A ball screw nut needs 30,000 of these a year, each lifting unloaded 4.762 mm balls out of the shaft's groove, over its 12 mm radius crest and back into the groove one 7.5 mm lead away, in either direction at up to 2,000 turns a minute. Measured from the screw's axis and the pocket's centre, balls run at a radius of 12.5 mm, and the nut's right-hand groove, 14.93 mm to its root with arcs of 2.55 mm radius, passes 3.75 mm to each side; beyond the pocket each of these turns carries no balls on one side, for at least 120°. The pocket goes right through the nut's wall, from the 26 mm bore to a radius of 20 mm, and is an 18 × 7.5 mm slot slanted 28° along the balls' way across, with a 9.5 mm round middle; nothing may touch the crest or stand out of the nut.

The channel is a curved S, costly to mill 30,000 times a year, so the piece is metal injection moulded in 17-4PH and aged hard. The channel opens toward the shaft, in line with the pull, and the plug has 0.5° of draft.

At 5 mm the channel is 1.05 ball diameters wide. It lifts the ball's centre 2.1 mm, which puts the roof at 17.1 mm and leaves 0.34 mm of headroom over the crest. The face clears the crest by 0.3 mm, so a loose deflector lands before it pinches a ball there. On the crest's rounded edges and at the channel's mouths the headroom is less than 0.2 mm, and only the bond prevents pinching.

Balls push outward, and the pocket has no floor. Two wings therefore seat in the idle stretches of the nut's groove, with 0.02 mm of clearance. The plug is smaller than the pocket all round for adhesive, by 0.08 mm at its toe and, with the draft, 0.14 mm at its back. Its back is at 17.8 mm, inside the nut's surface, with a 0.7 mm roof and a flat for standing in the furnace.

The part in CadQuery (millimetres):

```python
"""Deflector. It lies on +X of the screw's axis, with the middle of its channel at z = 0."""

from math import cos, hypot, pi, radians, sin, sqrt, tan
import cadquery as cq

LEAD = 7.5
PITCH_R = 25 / 2  # ball centres, ISO 3408 nominal diameter 25
BALL_D = 4.762
ARCH_R = 2.55
CONTACT_ANGLE, PRELOAD = 45, 0.002  # the balls are this much oversize and bear on all four flanks: no backlash, about 450 N
SKEW = hypot(1, sin(radians(CONTACT_ANGLE)) * LEAD / (2 * pi * PITCH_R))  # a ball's path is wider in a plane through the axis
ARCH_SHIFT = (ARCH_R - SKEW * (BALL_D - PRELOAD) / 2) * cos(radians(CONTACT_ANGLE))
RUN_OUT = 0.05  # the wings' section is drawn this far past the land, toward the axis
SHAFT_D = 24
BARREL_D = 40 - 0.02
POCKET_L, POCKET_W, POCKET_D = 18, 7.5, 9.5
POCKET_SLANT = 28
POCKET_FOOT = 9  # a pocket ends this far from the axis, inside the bore
RETURN_ANGLE, LIFT = 35, 2.1  # a ball leaves the groove so far before the middle, and rises so much
CHANNEL_W, CHANNEL_WALL, CHANNEL_FLARE, CHANNEL_ANGLE = 5, 3, 10, 56
FACE_R = 12.3  # the face toward the shaft, nearer to the crest than the channel's roof is to a ball on it
TOE = 11  # the horns beside the channel's mouths end blunt this far from the axis
BACK, BACK_W, BACK_SLOPE = 17.8, 6, 25  # the back, sunk in the pocket
WING_ROOT, WING_SWEEP, WING_REACH = -24, 72, 8.5
BOND_GAP, SEAT_GAP, DRAFT = 0.08, 0.02, 0.5  # bond line round the plug and under the wings


def groove_section(land, gap=0):
    """The gothic arch of the nut up to the radius land, smaller all round by gap."""
    r, centre, mouth = ARCH_R - gap, PITCH_R - ARCH_SHIFT, land - (RUN_OUT + gap)
    root = (centre + sqrt(r**2 - ARCH_SHIFT**2), 0)
    half = sqrt(r**2 - (mouth - centre) ** 2) - ARCH_SHIFT
    flank_x, flank_y = centre + r * cos(pi / 4), r * sin(pi / 4) - ARCH_SHIFT
    return (
        cq.Workplane("XZ")
        .moveTo(mouth, half)
        .threePointArc((flank_x, flank_y), root)
        .threePointArc((flank_x, -flank_y), (mouth, -half))
        .close()
    )


def coil(section, degrees=360):
    """The section swept along the lead."""
    return section.sweep(cq.Wire.makeHelix(LEAD, LEAD * degrees / 360, PITCH_R), isFrenet=True)


def track(angle):
    """A ball's centre at that angle from the middle of its deflector: over the crest, then along the groove."""
    phase = pi * max(-1, min(1, angle / RETURN_ANGLE))
    across, radius = (phase + sin(phase)) / pi, PITCH_R + LIFT * (1 + cos(phase)) / 2
    return cq.Vector(
        radius * cos(radians(angle)),
        radius * sin(radians(angle)),
        LEAD * (angle / 360 - across / 2),
    )


def deflector_blank():
    """A plug for the pocket, with two wings that seat in the nut's idle groove and take the balls' outward push."""
    wing = (
        coil(groove_section(SHAFT_D / 2, gap=SEAT_GAP), WING_SWEEP)
        .rotate((0, 0, 0), (0, 0, 1), WING_ROOT)
        .translate((0, 0, LEAD / 2 + LEAD * WING_ROOT / 360))
    )
    eave_y = WING_REACH - (BACK - POCKET_FOOT) * tan(radians(DRAFT))
    eave_x = BACK - (eave_y - BACK_W / 2) * tan(radians(BACK_SLOPE))
    side = [(POCKET_FOOT, WING_REACH), (eave_x, eave_y), (BACK, BACK_W / 2)]
    height = BARREL_D / 2 - TOE
    boss = (
        cq.Workplane("YZ", origin=(TOE, 0, 0))
        .circle(POCKET_D / 2 - BOND_GAP)
        .extrude(height, taper=DRAFT)
    )
    outline = (
        cq.Workplane("XY")
        .polyline([(x, -y) for x, y in side] + side[::-1])
        .close()
        .extrude(POCKET_L, both=True)
    )
    return (
        cq.Workplane("YZ", origin=(TOE, 0, 0))
        .slot2D(POCKET_L - 2 * BOND_GAP, POCKET_W - 2 * BOND_GAP, -POCKET_SLANT)
        .extrude(height, taper=DRAFT)
        .union(boss)
        .union(wing)
        .union(wing.rotate((0, 0, 0), (1, 0, 0), 180))
        .intersect(outline)
    )


def return_channel():
    """The S-shaped channel, of U section and open toward the shaft."""
    flare = radians(90 - CHANNEL_FLARE)
    x, y = CHANNEL_W / 2 * cos(flare), CHANNEL_W / 2 * sin(flare)
    foot_x, foot_y = x - CHANNEL_WALL * sin(flare), y + CHANNEL_WALL * cos(flare)
    section = (
        cq.Workplane("XY")
        .moveTo(x, -y)
        .threePointArc((CHANNEL_W / 2, 0), (x, y))
        .lineTo(foot_x, foot_y)
        .lineTo(foot_x, -foot_y)
        .close()
        .val()
    )
    stations = []
    for angle in range(-CHANNEL_ANGLE, CHANNEL_ANGLE + 1, 4):
        ahead = (track(angle + 0.1) - track(angle - 0.1)).normalized()
        plane = cq.Plane(track(angle), xDir=cq.Vector(1, 0, 0) - ahead * ahead.x, normal=ahead)
        stations.append(section.moved(cq.Location(plane)))
    return cq.Workplane(obj=cq.Solid.makeLoft(stations))


shaft_space = (
    cq.Workplane("XY")
    .circle(FACE_R)
    .extrude(POCKET_L, both=True)
    .rotate((0, 0, 0), (0, 0, 1), 180)
)

result = deflector_blank().cut(shaft_space).cut(return_channel())
```
